Carrying half of a plug-in module's case, 93 x 40 x 219 mm: floor, right wall and front panel. Origin front lower left; x right, y back, z up.

Panel (x, z): 40 mm fan, 28 deep, at (23, 20), holes 32 apart; inlet 20 x 27.5 at (68.8, 23.2); lamp at (86.5, 8.9); handle on M3 at (49.7, 5.7) and (49.7, 34.2), pulled with 200 N.

Right wall (y, z): latch on 3 mm rivets at (30.2, 18.6) and (30.2, 26.6); catches emerge at y 7 to 16, z 14.9 and 30.4; its leaf exits forward and stops at x 85.8.

Floor (x, y): board at z 5, screws (49.8, 21.3), (9, 212), (80.3, 212); earthing spring round a 7.5 bar at (46.5, 40).

Top flange (x, y): M3 press-in stud at (85, 22) for the inlet's earth lead.

A cover, with the top, left wall and rear, slides 3.5 forward onto the free edges. M3 screws hold its top at (x, y) (49.5, 6.5) and (87, 6.5), and its left wall at (y, z) (33.2, 12) and (213.5, 12). The panel stays open above the inlet for two lips on the cover, which end at z 36.95. Bay play 0.4 a side. 20,000 a year; no welding.

I stamp the base from 1 mm galvanised DX51D in a progressive die; 20,000 a year carries the tool, and the coil needs no paint. All bends have a 0.8 mm inside radius, with slits where one ends beside flat sheet.

The fan is as tall as the case, so the floor is cut away 38 mm wide beneath it. Three 1.8 mm spokes guard its outlet. Flanges along the top and left edges carry the cover; 8.5 mm notches let its hooks in before it slides forward.

With only 0.4 mm beside the case, the rivet holes and rear standoff holes are countersunk for flush heads. Two rivets through folded tabs close the front corner without welding.

The window's edge at x 85.8 is the latch's stop. The handle's holes sit near the floor bend and a folded top tab: 200 N then bends the 17 mm strip between fan and inlet to about 180 MPa, and 200 MPa at the upper hole, which I'd prove by a pull. Cover screws get drawn collars, for 1.9 mm of thread.

The model, in CadQuery:

```python
"""Base. Floor, right wall and front panel, with a notched flange along each free edge."""

import cadquery as cq

W, L, H = 93, 219, 40
T, R = 1, 0.8                       # sheet, inside bend radius
BEND = T + R
RELIEF = 1.2                        # slit beside a bend
DEEP = BEND + 0.5                   # how far a relief reaches
FLANGE, WIDE_FLANGE, SKIRT = 7, 12.5, 6     # base's flanges under the cover
HOOK_YS = (107, 200.5)
NOTCH = 8.5
TOP_NOTCH, LOW_NOTCH = (31.3, 51), (37.7, 46)
TOP_TAB = (45.5, 54)
COVER_SCREWS = [(49.5, 6.5), (87, 6.5)]
EAR = 4.5                           # the left wall is screwed to an ear at each end
SIDE_SCREWS = [(y - EAR, 12) for y in (LOW_NOTCH[0], L - 1)]
EARTH_STUD = (85, 22)               # in the top flange
STANDOFFS, STANDOFF_D = [(49.8, 21.3), (9, 212), (80.3, 212)], 4.2
BARREL, BARREL_HEAD = 5.4, 6.8      # the rear two are stouter, with flush heads
COLLAR_H = 0.9
M3_CLEAR = 3.4
RIVET_HOLE, RIVET_HEAD = 3.1, 4.4
CORNER_RIVETS, TAB_GAP = [(5, 7.3), (5, 33.95)], 0.04
FAN_DEPTH = 28
FAN_PITCH = 32
FAN_X = 23
FAN_Z = H / 2
FAN_CUT = 38
FAN_CLEAR = 4.4
GUARD_D, GUARD_HUB, SPOKE = 37.5, 22.5, 1.8
FAN_HOLES = [(FAN_X + i * FAN_PITCH / 2, FAN_Z + k * FAN_PITCH / 2) for i in (-1, 1) for k in (-1, 1)]
INLET_X, INLET_Z, INLET_CUT = 68.8, 23.2, (20, 27.5)
LAMP_X, LAMP_Z, LAMP_D = 86.5, 8.9, 3.2
HANDLE_X = 49.7
HANDLE_ZS = (5.7, 34.2)
LATCH_Z = 22.6
LATCH_RIVETS = [(30.2, LATCH_Z + k * 4) for k in (-1, 1)]
BARB_SLOT, BARB_SLOT_H, BARB_SLOT_UP = (5.7, 16.8), 3.2, 6.8
WINDOW_X, WINDOW_Z = 85.8, (13.3, 31.2)     # the window's edge stops the leaf, with the barbs' catch faces 0.3 inside the wall
STRIP_X, STRIP_Y, BRIDGE, STRIP_SLOT = W / 2, 40, 7.5, (30.4, 2)


def rounded(sketch, *corners):
    """A closed outline from square corners (u, v) or (u, v, radius), the first one sharp."""
    sketch = sketch.moveTo(*corners[0])
    for before, corner, after in zip(corners, corners[1:], corners[2:] + corners[:1]):
        if len(corner) == 2:
            sketch = sketch.lineTo(*corner)
            continue
        a, b, c = (cq.Vector(*p[:2]) for p in (before, corner, after))
        start = b - (b - a).normalized() * corner[2]
        end = b + (c - b).normalized() * corner[2]
        sketch = sketch.lineTo(start.x, start.y).tangentArcPoint((end.x, end.y), relative=False)
    return sketch.close()


def folded(axis, line, start, end):
    """Sheet with one square bend on a middle line, from start to end along the axis of its bend."""
    plane, way = {"x": ("YZ", 1), "y": ("XZ", -1), "z": ("XY", 1)}[axis]
    a, b, c = (cq.Vector(*p) for p in line)
    u, v = (b - a).normalized() * (T / 2), (c - b).normalized() * (T / 2)
    corners = [(a - v,), (b + u - v, R + T), (c + u,), (c - u,), (b - u + v, R), (a + v,)]
    sketch = cq.Workplane(plane).workplane(offset=way * start)
    return rounded(sketch, *[(p.x, p.y, *r) for p, *r in corners]).extrude(way * (end - start))


def seam_spans(first_notch, start):
    """The lengths of a base flange between its notches."""
    ends = [start, *first_notch, *[y + d for y in HOOK_YS for d in (0, NOTCH)], L - 1]
    return list(zip(ends[::2], ends[1::2]))


m, left, right = T / 2, T + BEND, W - T - TAB_GAP - BEND
cut0, cut1, fan_end = FAN_X - FAN_CUT / 2, FAN_X + FAN_CUT / 2, T + FAN_DEPTH + 0.2
root0, root1 = cut1 + RELIEF, right - RELIEF
inlet0, inlet1, sill = INLET_X - INLET_CUT[0] / 2, INLET_X + INLET_CUT[0] / 2, INLET_Z - INLET_CUT[1] / 2
tab0, tab1, tab_z = *TOP_TAB, H - T - BEND
wing0, wing1 = SKIRT + 1.4, 33.4

# floor
base = rounded(
    cq.Workplane("XY"),
    (left, 3), (cut0, 3), (cut0, fan_end, 0.5), (cut1, fan_end, 0.5), (cut1, DEEP), (root0, DEEP), (root0, BEND),
    (root1, BEND), (root1, DEEP), (right, DEEP), (right, m), (W - BEND, m), (W - BEND, L), (left, L),
).extrude(T)

base = base.union(folded("y", [(right, m), (W - m, m), (W - m, tab_z)], m, L))    # right wall
for k, (y0, y1) in enumerate(seam_spans(TOP_NOTCH, T + 0.5)):
    base = base.union(
        folded("y", [(W - m, 30), (W - m, H - T - m), (W - (FLANGE if k else WIDE_FLANGE), H - T - m)], y0, y1)
    )
for y0, y1 in seam_spans(LOW_NOTCH, 3):
    base = base.union(folded("y", [(cut0, m), (T + m, m), (T + m, SKIRT)], y0, y1))

# ears for the side screws
for y, z in SIDE_SCREWS:
    base = base.union(
        rounded(
            cq.Workplane("YZ", origin=(T, 0, 0)),
            (y - EAR, SKIRT), (y + EAR, SKIRT), (y + EAR, z + EAR, 2), (y - EAR, z + EAR, 2),
        ).extrude(T)
    )

# front panel
panel = rounded(
    cq.Workplane("XZ"),
    (cut1, 0), (cut1, DEEP), (root1, DEEP), (root1, DEEP + 0.2), (right, DEEP + 0.2), (right, WINDOW_Z[0]),
    (WINDOW_X, WINDOW_Z[0], 0.5), (WINDOW_X, WINDOW_Z[1], 0.5), (right, WINDOW_Z[1]), (right, H, 1.5),
    (inlet1, H, 0.5), (inlet1, sill, 0.5), (inlet0, sill, 0.5), (inlet0, H, 1),
    (tab1 + RELIEF, H), (tab1 + RELIEF, tab_z), (tab0 - RELIEF, tab_z), (tab0 - RELIEF, H), (T, H, 1.5),
    (T, wing1 + RELIEF), (left, wing1 + RELIEF), (left, wing0 - RELIEF), (T, wing0 - RELIEF), (T, 0, 1.5),
).extrude(-T)
fan = cq.Workplane("XZ", origin=(FAN_X, 0, FAN_Z))
spokes = fan.polarArray(GUARD_D / 3, 90, 360, 3).rect(GUARD_D / 2, SPOKE).extrude(-T)
guard = (
    cq.Workplane("XZ", origin=(FAN_X, 0, FAN_Z))
    .circle(GUARD_D / 2)
    .circle(GUARD_HUB / 2)
    .extrude(-T)
    .cut(spokes)
)
panel = (
    panel.cut(guard)
    .pushPoints(FAN_HOLES).circle(FAN_CLEAR / 2).cutBlind(-T)
    .pushPoints([(HANDLE_X, z) for z in HANDLE_ZS]).circle(M3_CLEAR / 2).cutBlind(-T)
    .pushPoints([(LAMP_X, LAMP_Z)]).circle(LAMP_D / 2).cutBlind(-T)
)
base = base.union(panel)

base = base.union(folded("x", [(3, m), (m, m), (m, 3)], root0, root1))
base = base.union(
    folded("x", [(m, tab_z - 0.5), (m, H - T - m), (COVER_SCREWS[0][1] + 4.5, H - T - m)], tab0, tab1)
)
base = base.union(folded("z", [(left + 1, m), (T + m, m), (T + m, 7)], wing0, wing1))
for z0, z1 in ((DEEP + 0.2, WINDOW_Z[0]), (WINDOW_Z[1], tab_z + 0.2)):  # tabs for the corner rivets
    base = base.union(
        folded("z", [(right - 1, m), (right + R + m, m), (right + R + m, CORNER_RIVETS[0][0] + 5)], z0, z1)
    )

# drawn collars for M3
base = base.union(
    cq.Workplane("XY", origin=(0, 0, H - 2 * T)).pushPoints(COVER_SCREWS).circle((3 + T) / 2).extrude(-COLLAR_H)
)
base = base.union(
    cq.Workplane("YZ", origin=(2 * T, 0, 0)).pushPoints(SIDE_SCREWS).circle((3 + T) / 2).extrude(COLLAR_H)
)

# screw, standoff and rivet holes
base = (
    base.copyWorkplane(cq.Workplane("XY", origin=(0, 0, H - T)))
    .pushPoints([*COVER_SCREWS, EARTH_STUD])
    .hole(3, T + COLLAR_H)
)
base = (
    base.copyWorkplane(cq.Workplane("YZ", origin=(2 * T + COLLAR_H, 0, 0)))
    .pushPoints(SIDE_SCREWS)
    .hole(3, T + COLLAR_H)
)
base = (
    base.copyWorkplane(cq.Workplane("XY", origin=(0, 0, T)))
    .pushPoints(STANDOFFS[:1])
    .hole(STANDOFF_D, T)
)
base = (
    base.copyWorkplane(cq.Workplane("YX"))                          # from below
    .pushPoints([(y, x) for x, y in STANDOFFS[1:]])
    .cskHole(BARREL, BARREL_HEAD, 120, T)
)
base = (
    base.copyWorkplane(cq.Workplane("YZ", origin=(W, 0, 0)))
    .pushPoints([*CORNER_RIVETS, *LATCH_RIVETS])
    .cskHole(RIVET_HOLE, RIVET_HEAD, 120, 3 * T)
)

barb_slots = (
    cq.Workplane("YZ", origin=(W, 0, 0))
    .pushPoints([(sum(BARB_SLOT) / 2, LATCH_Z + k * BARB_SLOT_UP) for k in (-1, 1)])
    .rect(BARB_SLOT[1] - BARB_SLOT[0], BARB_SLOT_H)
    .extrude(-T)
)
finger_slots = (
    cq.Workplane("XY", origin=(STRIP_X, STRIP_Y, 0))
    .rarray(1, BRIDGE + STRIP_SLOT[1], 1, 2)
    .rect(*STRIP_SLOT)
    .extrude(T)
    .edges("|Z")
    .fillet(0.6)
)

result = base.cut(barb_slots).cut(finger_slots)
```
